- Rounded cover that keeps clothing and fingers out of a prosthetic elbow. It carries no arm load, only knocks.
- Datum: elbow axis, along y; z up the upper arm, x back.
- Base plate: 57 mm across, z 39.5 to 50, with six radial M2.5 threads at z 42.5, every 60° from x.
- Yoke: within x ±19, y ±22. Its four diagonal flats, 24.5 mm from the centre line, have M2.5 threads at z 8.
- A rotating band, 61.1 mm inside and 67 mm outside, ends at z 49.6 and may settle 1.2 mm.
- Pivot discs, 25 mm across, stand on both sides; forearm straps pass at y ±29.1, and may come in by 0.8 mm as their friction linings wear.
- A lock nose, within y ±5, reaches in to 25.3 mm from the axis and sweeps 134° below and in front.
- A 4.8 mm thick stop lug on the mid-plane reaches x 25. The cover goes on from below, past it.
- A rubber bumper, 6 mm across, sweeps with the lock nose on the mid-plane, in to 24.9 mm from the axis. With the arm straight it meets the stop lug from below, at z -15.5.
- Sweat and drizzle; 60 a year.

The cover is a closed dome with bosses inside and several openings. Printing it in PA12 powder needs no tool. A 2.3 mm wall is enough for knocks.

A 57.35 mm bore slides over the base plate, and a thicker collar there takes six screws. Four bosses reach in to the yoke's flats and steady the lower half.

At the top the outside steps down to a 60.3 mm lip. It runs up inside the rotating band and shields the joint, with 0.4 mm clearance all round. The step lies 1.3 mm below the band, so the band can settle without rubbing.

Side windows of 13.3 mm radius clear the pivot discs by 0.8 mm. Beside the pivot the sides stay within y ±28.3, which leaves 0.8 mm to the straps while the linings are new. That is a miss: worn linings take up all of it, and the straps then rub on the cover. Where the straps sweep over them, the sides must be sunk to y ±27.8. That keeps 0.5 mm free at full wear, and leaves 1.8 mm of wall there. An 11 mm slot lets the lock nose and the bumper sweep through. A narrower groove inside lets the stop lug pass as the cover is pushed on.

The model, in FreeCAD:

```python
"""Elbow housing."""

import math
import FreeCAD as App
import Part
from FreeCAD import Vector


def sin(angle):
    return math.sin(math.radians(angle))


def cos(angle):
    return math.cos(math.radians(angle))


def polar(radius, angle, about=(0, 0)):
    return about[0] + radius * cos(angle), about[1] + radius * sin(angle)


def heading(a, b):
    return math.degrees(math.atan2(b[1] - a[1], b[0] - a[0]))


CLEAR = {2.5: 2.9, 3: 3.4, 4: 4.5, 5: 5.3}
SPOT_FACE = {2.5: 5.2, 3: 6.2}  # for the heads of ISO 7380
PRINT_FIT = 0.35
TAKE_UP = 0.4  # left free round the stop lug
RINGS, RING_POINTS = 36, 56
DOME_ANGLES = range(6, 90, 12)
HOUSING_WALL = 2.3
UPPER_ROWS = ((54.5, -32.5, 32.5, -32.5, 32.5, 2), (75, -35, 32, -33.5, 33.5, 2), (100, -36.5, 32, -34, 34, 2), (124, -37, 34, -35, 35, 2),
              (145, -37.5, 37.5, -36.5, 36.5, 2), (163, -40.5, 40.5, -37.5, 37.5, 2), (178, -45.5, 45.5, -40, 40, 2), (194, -51, 51, -44, 44, 2))
HOUSING_ROWS = ((0, -31, 27, -28.3, 28.3, 2.3), (15, -31, 27, -28.3, 28.3, 2.3), (30, -32, 28.5, -30.5, 30.5, 2.15),
                (41, -32.5, 31.5, -32, 32, 2), (49.9, -32.5, 32.5, -32.5, 32.5, 2))
HOUSING_DOME = 30
TABLE_Z = 50
PLATE_D = 57
PLATE_T = 5.5
SKIRT = 5
CORK_T = 1.2
SINK = CORK_T + 0.1  # free under the band: more than it can settle
RING_Z = TABLE_Z + CORK_T
RING_FLANGE = 61
RING_FLANGE_T = UPPER_ROWS[0][0] - RING_Z
BAND_D, BAND_H = 67, 4.9  # the 67 mm upper-arm connection
BAND_Z = RING_Z + RING_FLANGE_T - BAND_H
LIP_D = RING_FLANGE - 0.7  # the housing's lip runs up inside the band, and shields the joint
COLLAR_SCREW_Z, COLLAR_SEAT, COLLAR_SCREWS = 42.5, 31.7, range(0, 360, 60)
YOKE_Y = 22
YOKE_CHAMFER = 24.5
BRIDGE_Z = 33
CHEEK_SCREW_Z, CHEEK_SCREWS = 8, ((45, 28.2), (135, 31), (225, 31), (315, 28.2))  # round the arm, seat of the head
WINDOW_RADIUS, WINDOW_NOSE = 13.3, (-13, -3, 6)
SLOT_WIDTH, SLOT_FROM, SLOT_TO = 11, 143, 352
SECTOR_T = 4.76
BUMPER_LUG = 25  # the sector's lug reaches across the bumper's face


def ring(y0, z0, y1, z1, x0, x1, fullness):
    """The points of a closed section from (y0, z0) to (y1, z1), x0 to x1 wide. A fullness of 2 is an ellipse."""
    middle = Vector(x0 + x1, y0 + y1, z0 + z1) * 0.5
    across, along = Vector(x1 - x0, 0, 0) * 0.5, Vector(0, y1 - y0, z1 - z0) * 0.5
    points = []
    for k in range(RING_POINTS):
        u, v = -sin(360 * k / RING_POINTS), cos(360 * k / RING_POINTS)
        size = (abs(u) ** fullness + abs(v) ** fullness) ** (1 / fullness)
        points.append(middle + across * (u / size) + along * (v / size))
    return points


def even(rows, count):
    """Rows at even steps, on curves that pass through the given ones and never overshoot them."""
    steps = [max(math.dist(a[0:2], b[0:2]), math.dist(a[2:4], b[2:4])) for a, b in zip(rows, rows[1:])]
    rates = [[(v - u) / h for u, v in zip(a, b)] for a, b, h in zip(rows, rows[1:], steps)]
    slopes = [rates[0], *([2 * p * q / (p + q) if p * q > 0 else 0 for p, q in zip(a, b)] for a, b in zip(rates, rates[1:])), rates[-1]]
    run, out = [0], []
    for step in steps:
        run.append(run[-1] + step)
    for i in range(count):
        s = run[-1] * i / (count - 1)
        k = min(sum(r <= s for r in run), len(steps)) - 1
        t, h = (s - run[k]) / steps[k], steps[k]
        out.append([(1 + 2 * t) * (1 - t) ** 2 * a + t * (1 - t) ** 2 * h * p + t * t * (3 - 2 * t) * b + t * t * (t - 1) * h * q
                    for a, b, p, q in zip(rows[k], rows[k + 1], slopes[k], slopes[k + 1])])
    return out


def inward(rings, wall):
    """The rings of the room behind a wall. At an open end they reach just past the rim."""
    out = []
    for i, points in enumerate(rings):
        before, after = rings[max(i - 1, 0)], rings[min(i + 1, len(rings) - 1)]
        moved = []
        for k, p in enumerate(points):
            normal = (points[(k + 1) % RING_POINTS] - points[k - 1]).cross(after[k] - before[k])
            normal.normalize()
            moved.append(p - normal * wall)
        out.append(moved)
    for end, past in ((0, wall), (-1, 0.5)):
        a, b, c = rings[end][::RING_POINTS // 3][:3]
        normal = (b - a).cross(c - a)
        normal.normalize()
        out[end] = [p + normal * (past - (p - a).dot(normal)) for p in out[end]]
    return out


def body(rows, wall, dome):
    """A smooth solid through rows; with a wall, the room inside it. dome: a round end of that depth below the first row."""
    rows = [(y0, z, y1, z, x0, x1, fullness) for z, x0, x1, y0, y1, fullness in rows]
    y0, z, y1, _, x0, x1, fullness = rows[0]
    x, y = (x0 + x1) / 2, (y0 + y1) / 2
    rows = [(y + (y0 - y) * sin(a), z - dome * cos(a), y + (y1 - y) * sin(a), z - dome * cos(a),
             x + (x0 - x) * sin(a), x + (x1 - x) * sin(a), fullness) for a in DOME_ANGLES] + rows
    rings = [ring(*row) for row in even(rows, RINGS)]
    if wall:
        rings = inward(rings, wall)
    surface = Part.BSplineSurface()
    surface.approximate(Points=[points + points[:1] for points in rings], DegMin=3, DegMax=4, Continuity=2,
                        Tolerance=0.08, ParamType="ChordLength")
    skin = surface.toShape()
    ends = [Part.Face(Part.Wire([e])) for e in skin.Edges if len(e.Vertexes) == 1]
    shell = Part.makeCompound([skin] + ends)
    shell.sewShape()
    return Part.Solid(shell.Shells[0])


def rod(d, z0, z1):
    return Part.makeCylinder(d / 2, z1 - z0, Vector(0, 0, z0))


def belt(*discs):
    """A face in the XZ plane whose edge runs anticlockwise round the discs (x, z, radius)."""
    turns = [heading(a, b) - math.degrees(math.acos((a[2] - b[2]) / math.dist(a[:2], b[:2])))
             for a, b in zip(discs, discs[1:] + discs[:1])]

    def point(disc, angle):
        x, z = polar(disc[2], angle, disc)
        return Vector(x, 0, z)

    edges = []
    for i, a in enumerate(discs):
        j = (i + 1) % len(discs)
        b, outward, onward = discs[j], turns[i], turns[j]
        end = point(b, outward)
        edges.append(Part.LineSegment(point(a, outward), end).toShape())
        edges.append(Part.Arc(end, point(b, outward + (onward - outward) % 360 / 2), point(b, onward)).toShape())
    return Part.Face(Part.Wire(edges))


def radial(angle, radius, z):
    """A place on a round wall; its z points outward."""
    x, y = polar(radius, angle)
    return App.Placement(Vector(x, y, z), App.Rotation(Vector(0, 0, 1), angle) * App.Rotation(Vector(0, 1, 0), 90))


top, skirt = HOUSING_ROWS[-1][0], TABLE_Z - PLATE_T - SKIRT
room = body(HOUSING_ROWS, HOUSING_WALL, HOUSING_DOME)
room = room.cut(rod(2 * BAND_D, skirt - 1, top + 1))  # collar for the base plate
for angle, _ in CHEEK_SCREWS:
    room = room.cut(rod(6.5, 0.05, 10).transformed(radial(angle, YOKE_CHAMFER, CHEEK_SCREW_Z).toMatrix()))  # bosses

housing = body(HOUSING_ROWS, 0, HOUSING_DOME).cut(room)
plate_r = (PLATE_D + PRINT_FIT) / 2
housing = housing.cut(rod(2 * plate_r, skirt - 1.5, top + 1))
housing = housing.cut(Part.makeCone(plate_r, plate_r + 1, 1, Vector(0, 0, top - 0.5)))  # 0.5 chamfer at the rim
lip_z = BAND_Z - SINK
housing = housing.cut(rod(2 * BAND_D, lip_z, lip_z + BAND_H).cut(rod(LIP_D, lip_z - 1, lip_z + BAND_H + 1)))

window = belt((0, 0, WINDOW_RADIUS), WINDOW_NOSE)
for y in (-YOKE_Y, YOKE_Y + 15):
    housing = housing.cut(window.translated(Vector(0, y, 0)).extrude(Vector(0, -15, 0)))

# way for the lock cage's nose and the bumper
corners = [(0, 0)] + [polar(60, angle) for angle in (SLOT_FROM, 210, 270, SLOT_TO)]
slot = Part.Face(Part.makePolygon([Vector(x, -SLOT_WIDTH / 2, z) for x, z in corners + corners[:1]]))
housing = housing.cut(slot.extrude(Vector(0, SLOT_WIDTH, 0)))

# the sector's lug passes here as the housing goes on
housing = housing.cut(Part.makeBox(BUMPER_LUG + TAKE_UP, SECTOR_T + 2 * TAKE_UP, BRIDGE_Z + HOUSING_DOME,
                                   Vector(0, -SECTOR_T / 2 - TAKE_UP, -HOUSING_DOME)))

places = [radial(angle, COLLAR_SEAT, COLLAR_SCREW_Z) for angle in COLLAR_SCREWS]
places += [radial(angle, seat, CHEEK_SCREW_Z) for angle, seat in CHEEK_SCREWS]
for place in places:
    housing = housing.cut(rod(CLEAR[2.5], -8, 0).transformed(place.toMatrix()))
    housing = housing.cut(rod(SPOT_FACE[2.5], 0, 3).transformed(place.toMatrix()))

result = housing.removeSplitter()
Part.show(result)
```
